Six of these form the edges of a tetrahedral frame that props the robot's wheel shafts; that makes twelve a year.

Take the bolt at one end as the datum. The bolt at the other end is parallel to it, 243.4 mm away. Both are shoulder screws, 5 mm in diameter, with a shoulder 20 mm long; the nut tightens on the shoulder. At each end the bolt passes through a pair of lugs on a vertex plate. The pair is 12.8 mm over its outer faces, and each lug is round about the bolt with a 6.2 mm radius. Slots in the vertex plates let through a section of 20.6 mm along the bolts by 11.3 mm.

A fall loads the strut with about 350 N, in push or pull. It is fitted last, from outside, over both pairs of lugs at once. Whatever we make in-house must lie within 250 x 210 mm.

The strut must carry 350 N between two bolts and slip over lugs at both ends, so it is a straight bar with a fork at each end. It is 20 mm wide, to match the screws' shoulders, and 11 mm deep.

The 13 mm fork gap leaves 0.1 mm beside each lug, and two tines of 3.5 mm. At the 5.2 mm holes the tines keep about 39 mm², so the pull is 350 / 39 = 9 MPa. The forks run 17 mm inboard of the bolts, past the lugs, and chamfered mouths guide them on.

It is printed in PLA lying flat, so the layers run along the load instead of across it. With its rounded ends it is 254 mm long, more than the bed, so it lies at 35° and takes up about 220 x 162 mm.

The model, in build123d:

```python
"""Strut. Forked at both ends, its outer face toward +z. The origin is midway between the two bolts' axes, in the middle of the strut's width. It lies across the printer's bed, which is shorter than the strut."""

import math
from build123d import *

STRUT_BOLT_AT = 162.5
SNUG = 0.2
LEAD_IN = 0.5
STRUT_BOLT_R = 19
STRUT_W, STRUT_H = 20, 11
STRUT_ON_BED = 35  # degrees
FORK_GAP, FORK_DEPTH = 13, 17
STRUT_PIN_D = 5
STRUT_HOLE_D = STRUT_PIN_D + SNUG
HALF_ANGLE = math.asin(1 / math.sqrt(3))  # of a strut to each wheel shaft that it props
STRUT_L = 2 * (STRUT_BOLT_AT * math.cos(HALF_ANGLE) - STRUT_BOLT_R * math.sin(HALF_ANGLE))

side = Plane.XZ.rotated((0, 0, STRUT_ON_BED))
with BuildPart() as strut:
    with BuildSketch(side):
        SlotCenterToCenter(STRUT_L, STRUT_H)
        with GridLocations(STRUT_L, 0, 2, 1):
            Circle(STRUT_HOLE_D / 2, mode=Mode.SUBTRACT)
    extrude(amount=STRUT_W / 2, both=True)
    with BuildSketch():
        with PolarLocations(STRUT_L / 2, 2, STRUT_ON_BED):
            RectangleRounded(2 * FORK_DEPTH, FORK_GAP, 1)
    extrude(amount=STRUT_H, both=True, mode=Mode.SUBTRACT)
    chamfer(strut.edges().filter_by(GeomType.CIRCLE).filter_by(lambda edge: abs(edge.radius - STRUT_HOLE_D / 2) < 0.01), LEAD_IN)
    chamfer(strut.edges().filter_by(GeomType.CIRCLE).filter_by(lambda edge: abs(edge.radius - STRUT_H / 2) < 0.01)
            .filter_by(lambda edge: abs(edge.arc_center.dot(side.z_dir)) < FORK_GAP / 2 + 0.01), LEAD_IN)  # the mouth of each fork

result = strut.part
```
